Two cables leave a motor side by side, and a pull of 80 N on either must not reach the solder joints and plug inside. Design the insert that grips them. It must go round cables that are already connected, so it comes in two halves, 100,000 a year in all.

Datum: the middle of the space, where both cable axes lie. The 7 mm cable runs 3.6 mm to one side, the 6 mm cable 4.1 mm to the other; both have PVC jackets.

The hood above and the motor below close to about 10.5 mm in height when the screws are tight. At mid-height the space is 16.8 mm wide and 5.3 mm long, and its walls close in by 1° a side toward the top, where the corners are bevelled by 0.5 mm. The end walls have a cable opening 15 mm wide and 9 mm high. The place is dry and may reach 90 °C.

The grip has to come from shape, since a smooth clamp on PVC loosens as the jacket creeps. Each bore has two ribs, 2.2 mm apart, that sink 0.4 mm into the jacket. On the 6 mm cable their shoulders cover 2 × π × (3² − 2.6²) = 14 mm², so 80 N presses at 5.7 MPa. Whether the jacket holds that is still to be tested.

Moulded PA6-GF30 keeps the ribs stiff when warm. The split runs through both cable axes, so neither half has an undercut. The part is the same from front and back, so a half turned over becomes its own partner and one mould makes both.

Each half is 5.2 mm high, so the two close to about 0.1 mm when the screws are tight; 0.5 mm chamfers clear the bevelled corners. At 16.6 mm wide the insert overlaps the 15 mm opening on both sides and cannot be pulled through. About 1.2 mm of wall remains beside and between the bores. Flared ends spare the jackets a sharp edge, and 1° of draft suits both the mould and the space.

The part in FreeCAD (millimetres):

```python
"""Grommet. One half of the split strain relief, parted at z = 0. The jackets hold the halves apart until the hood's screws draw them shut."""

import math

import FreeCAD as App
import Part
from FreeCAD import Vector

MOULD_DRAFT = 1
HOOD_H = 12.2
HOOD_WALL = 1.8
GROMMET_W, GROMMET_L, GROMMET_CHAMFER, GROMMET_FLARE = 16.6, 5, 0.5, 0.2
GRIP_PITCH, GRIP_W, GRIP_BITE = 2.2, 0.6, 0.4  # two ribs round each jacket
CABLE_H = (HOOD_H - HOOD_WALL) / 2
MOTOR_CABLE_D, MOTOR_CABLE_Y, ENCODER_CABLE_D, ENCODER_CABLE_Y = 7, -3.6, 6, 4.1


def drafted(length, width, height, angle):
    """A centred rectangle at z = 0, drawn up to z = height; it narrows on the way by the draft angle."""
    x, y = length / 2, width / 2
    inset = height * math.tan(math.radians(angle))
    # a wedge narrows along Y, so it is turned up to Z
    body = Part.makeWedge(-x, 0, -y, -y + inset, -x + inset, x, height, y, y - inset, x - inset)
    return body.rotated(Vector(0, 0, 0), Vector(1, 0, 0), 90)


def edges_at(shape, z):
    return [e for e in shape.Edges if abs(e.CenterOfMass.z - z) < 0.01]


def grommet_bores():
    """The cables' ways along X: flared at both ends, with two ribs that sink into the jacket."""
    bores = []
    rib, root = GRIP_PITCH / 2, (GRIP_W + GRIP_BITE) / 2
    tip = root - GRIP_BITE / math.tan(math.radians(65))
    for y, diameter in ((MOTOR_CABLE_Y, MOTOR_CABLE_D), (ENCODER_CABLE_Y, ENCODER_CABLE_D)):
        end, radius = GROMMET_L / 2, diameter / 2
        side = [
            (end, 0),
            (end, radius + GROMMET_FLARE),
            (end - 3 * GROMMET_FLARE, radius),
            (rib + root, radius),
            (rib + tip, radius - GRIP_BITE),
            (rib - tip, radius - GRIP_BITE),
            (rib - root, radius),
        ]
        outline = side + [(-x, r) for x, r in reversed(side)]
        points = [Vector(x, y + r, 0) for x, r in outline]
        profile = Part.Face(Part.makePolygon(points + points[:1]))
        bores.append(profile.revolve(Vector(0, y, 0), Vector(1, 0, 0), 360))
    return bores


grommet = drafted(GROMMET_L, GROMMET_W, CABLE_H, MOULD_DRAFT)
grommet = grommet.makeChamfer(GROMMET_CHAMFER, edges_at(grommet, CABLE_H))
for bore in grommet_bores():
    grommet = grommet.cut(bore)

result = grommet
Part.show(result)
```
